Two copper leads pass from a choke in an air duct, through a window in an earthed metal frame, to a circuit board. This part insulates them there and keeps the duct's dusty air off the board.

- Datum: the window's centre, on the front face of the film that covers the frame; x across, z up.
- Window: 38 x 27 mm, corners 2.5 mm; frame and film are 4 mm thick together.
- Board: its rear face is 13 mm in front of the datum.
- Choke: its bobbin begins 6.3 mm behind the datum.
- Leads: 14 mm wide, flat on the board at x = ±10, from z = -11.5 to +8.5. Bare copper stays within 5 mm of the board. An M5 screw through each, tightened from the front, must not turn it.
- Voltage: up to 780 V to earth; at least 6.3 mm of surface path.
- The coil behind averages an estimated 130 °C.
- Yearly need: 20,000.

The board is 13 mm in front of the film, so the sleeve can be held without a screw: its flange lies on the film and its front rim meets the board. That also closes the duct. I mould it in PA6-GF30 V0, which insulates, resists flame and stays stiff beside warm copper.

The flange is 1.6 mm thick and covers the window's edge by 1.2 mm all round. The body fits the window with 0.1 mm a side and reaches 6 mm behind the datum, just short of the bobbin.

The root of the rear body has a radius of only 0.1 mm, which stays within the gap, so the flange lies flat. A 0.5 mm fillet, like the one in front of the flange, would ride on the edge of the film, hold the flange 0.2 mm off and push the front rim against the board.

Each lead has a chamber of its own, 14.6 mm wide. With 0.3 mm a side, the lead soon meets a wall when its screw is tightened. The chambers are 23.6 mm high, which takes the folded ends too.

From bare copper, the path back along a chamber to the rear edge is 13 - 5 + 6 = 14 mm, well over 6.3 mm. Between the chambers a 2.2 mm slot replaces what would be a 5.4 mm thick wall, and so prevents sink marks.

The model, in OpenSCAD:

```openscad
// Lead sleeve. Insulates the choke's leads from the deck, which is the earthed frame, keeps them from turning, and closes the duct against the power board. Its flange lies on z = 0; here y points up, and z forward to the board

$fn = 96;
eps = 0.01;

PLAY = 0.3;                                 // a side, round a lead
SNUG = 0.1;                                 // a side, in the window
RIB_DRAFT = 0.5;
ROOT_R = 0.8;
SMALL_R = 0.5;
DECK_Y = [-79.5, -83];                      // like POWER_Y, SLEEVE_BACK and SHEET_FACE a depth in the drive, not a height; it falls toward the board
MODULE_HIGH = 17;
LEAD_PITCH = 20;
LEAD_WIDE = 14;
LEAD_REACH = [-7, 10.5];
// of the moulding that lines the deck's window
SLEEVE_WALL = 1.6;
SLEEVE_FLANGE = 1.2;
SLEEVE_BACK = -77.5;
SLEEVE_ROOM = [LEAD_REACH[0], 16];
LEAD_WINDOW = [38, 27];
LEAD_WINDOW_R = 2.5;
POWER_Y = [DECK_Y[0] - MODULE_HIGH, DECK_Y[0] - MODULE_HIGH - 2];
SHEET_THICK = 0.5;
SHEET_FACE = DECK_Y[1] - SHEET_THICK;

function extent(span) = max(span) - min(span);

back = SHEET_FACE - SLEEVE_BACK;
front = SHEET_FACE - POWER_Y[0];
chamber = [LEAD_WIDE + 2 * PLAY, extent(SLEEVE_ROOM) + 2 * PLAY];
slope = tan(RIB_DRAFT);

// An arc about a centre, as [x, z] points.
function arc(centre, from, to, r = SMALL_R, steps = $fn / 12) =
    [for (i = [0:steps]) let (a = from + (to - from) * i / steps)
        centre + r * [cos(a), sin(a)]];

module rounded_rectangle(size, r) {
    offset(r) square([size[0] - 2 * r, size[1] - 2 * r], center = true);
}

// A rounded rectangle that rises along a profile of [growth of the outline, z], lowest first.
module profiled_block(size, r, profile) {
    steps = $fn / 4;
    n = 4 * (steps + 1);
    last = (len(profile) - 1) * n;
    points = [
        for (p = profile, q = [0:3], i = [0:steps])
            let (
                a = 90 * (q + i / steps),
                x = (q == 0 || q == 3 ? 1 : -1) * (size[0] / 2 - r),
                y = (q < 2 ? 1 : -1) * (size[1] / 2 - r)
            )
            [x + (r + p[0]) * cos(a), y + (r + p[0]) * sin(a), p[1]]
    ];
    flanks = [
        for (k = [0:len(profile) - 2], i = [0:n - 1])
            let (a = k * n + i, b = k * n + (i + 1) % n)
            each [[a, a + n, b + n], [a, b + n, b]]
    ];
    polyhedron(
        points,
        concat(
            [[for (i = [0:n - 1]) i]],
            flanks,
            [[for (i = [n - 1:-1:0]) last + i]]
        ),
        convexity = 4
    );
}

// Fits the window; narrows upwards from a filleted root at z = 0.
module boss(high, r = SMALL_R) {
    reach = r / cos(RIB_DRAFT) - r * slope;
    profiled_block(
        [for (size = LEAD_WINDOW) size - 2 * SNUG], LEAD_WINDOW_R,
        concat(
            [[reach, -eps]],
            arc([reach, r], 270, 180 + RIB_DRAFT, r),
            [[-high * slope, high]]
        )
    );
}

// Room for one lead, open at both ends; widens from z = 0.
module lead_chamber(deep) {
    profiled_block(
        chamber, SMALL_R,
        [[-eps * slope, -eps], [(deep + eps) * slope, deep + eps]]
    );
}

// Hollow between the chambers; widens from a filleted floor at z = 0.
module middle_pocket(deep) {
    inset = SMALL_R * slope - SMALL_R / cos(RIB_DRAFT);
    profiled_block(
        [LEAD_PITCH - 2 * SLEEVE_WALL - chamber[0], chamber[1]], ROOT_R,
        concat(
            arc([inset, SMALL_R], 270, 360 - RIB_DRAFT),
            [[(deep + eps) * slope, deep + eps]]
        )
    );
}

module sleeve() {
    difference() {
        union() {
            linear_extrude(SLEEVE_WALL)
                rounded_rectangle([for (size = LEAD_WINDOW) size + 2 * SLEEVE_FLANGE], LEAD_WINDOW_R + SLEEVE_FLANGE);
            mirror([0, 0, 1]) boss(-back, SNUG);   // its root stays within the gap, so that the flange lies flat on the film
            translate([0, 0, SLEEVE_WALL]) boss(front - SLEEVE_WALL);
        }
        for (side = [-1, 1])
            translate([side * LEAD_PITCH / 2, 0, front])
                mirror([0, 0, 1]) lead_chamber(front - back);
        translate([0, 0, front - SLEEVE_WALL])
            mirror([0, 0, 1]) middle_pocket(front - SLEEVE_WALL - back);
    }
}

sleeve();
```
